In each pole of an outdoor 40.5 kV circuit breaker, a 25.4 mm glass-epoxy rod drives the moving contact, and it needs an insulating cover between its two steel end fittings, which are 37 mm across and 361.5 mm apart. The lower fitting is earthed and the upper one live, so the surface path between them must be at least 20 mm per kV, or 810 mm, inside a porcelain of 130 mm bore whose air is kept dry. The rod travels 27.6 mm up and down for 10,000 operations; at its lowest, a rubber boot round it reaches 44 mm above the cover's lower end, at 35 to 54 mm from the axis, and 1800 covers are needed a year.

A plain cover would give only 361.5 mm of surface path, and the brief wants 810. Sheds must supply the rest. Each one 80 mm across on a 32 mm body adds about 42 mm, so ten give 785 mm and eleven about 825. I use eleven, 28.5 mm apart.

The sheds leave 25 mm to the porcelain all round. They taper from 6 mm at the root to 2 mm at the tip. The lowest has its underside 46 mm above the lower end, which clears the boot by 2 mm when the rod is down. That is why the bottom of the cover is bare.

The material is silicone rubber, injected straight on to the primed rod in a two-part mould. It bonds there, so no damp gap can run along the rod beneath the sheds and bypass them. The body's wall is 3.3 mm thick and carries no load, since the rod takes the force.

The part in CadQuery (millimetres):

```python
"""Rod sheath."""

import math
import cadquery as cq


def polar(radius, angle):
    return cq.Vector(radius * math.cos(math.radians(angle)), radius * math.sin(math.radians(angle)))


PLATE_8 = 7.94
CONTACT_SPRING_L = 29.5  # closed, with 2500 N; 1740 N as the contacts touch, 42.4 free
CAB_H = 457
GASKET_T = 3
BEAM_H = 230
BEAM_Z = CAB_H + GASKET_T
BEAM_TOP = BEAM_Z + BEAM_H
SUPPORT_H = 428
TERMINAL_T = 18
SUPPORT_Z = BEAM_TOP + PLATE_8
LOWER_Z = SUPPORT_Z + SUPPORT_H
HOUSING_Z = LOWER_Z + TERMINAL_T
SPRING_NUT_H = 11
COLLAR_H = 6
SOCKET_H = 66
ROD_D = 25.4
ROD_GRIP = 36
ROD_FOOT_SET = 27
ROD_FOOT_THREAD = 23
SHEATH_D, SHEATH_SHED, SHEATH_SHEDS = 32, 80, 11
SHEATH_BARE = 48  # the lowest shed stays clear of the boot when open
CLAMP_Z = HOUSING_Z + 42
SPRING_SEAT_Z = CLAMP_Z - SPRING_NUT_H - CONTACT_SPRING_L
COLLAR_Z = SPRING_SEAT_Z - COLLAR_H
SHAFT_Z = 535
TOGGLE_R = 41.5
TOGGLE_L = 50
TOGGLE_ANGLE = 97


def toggle_height(opened):
    pin = polar(TOGGLE_R, TOGGLE_ANGLE + opened)
    return SHAFT_Z + pin.y + math.sqrt(TOGGLE_L**2 - pin.x**2)


EYE_Z = toggle_height(0)
ROD_FOOT_Z = EYE_Z + ROD_FOOT_SET
ROD_Z = ROD_FOOT_Z + ROD_FOOT_THREAD
SHEATH_Z = ROD_Z + ROD_GRIP
SHEATH_L = COLLAR_Z - SOCKET_H - SHEATH_Z

r, tip, pitch = SHEATH_D / 2, SHEATH_SHED / 2, (SHEATH_L - SHEATH_BARE) / SHEATH_SHEDS
heights = [SHEATH_BARE + k * pitch for k in range(SHEATH_SHEDS)]
sheds = [p for z in heights for p in ((r, z - 2), (tip, z - 2), (tip, z), (r, z + 4))]

sheath = (
    cq.Workplane("XZ")
    .polyline([(ROD_D / 2, 0), (r, 0), *sheds, (r, SHEATH_L), (ROD_D / 2, SHEATH_L)])
    .close()
    .revolve(360, (0, 0, 0), (0, 1, 0))
)
# shed tips
sheath = sheath.edges("%CIRCLE").filter(lambda e: abs(e.radius() - tip) < 1e-4).fillet(0.8)
# shed roots
sheath = (
    sheath.edges("%CIRCLE")
    .filter(lambda e: abs(e.radius() - r) < 1e-4 and 1 < e.Center().z < SHEATH_L - 1)
    .fillet(2)
)

result = sheath
```
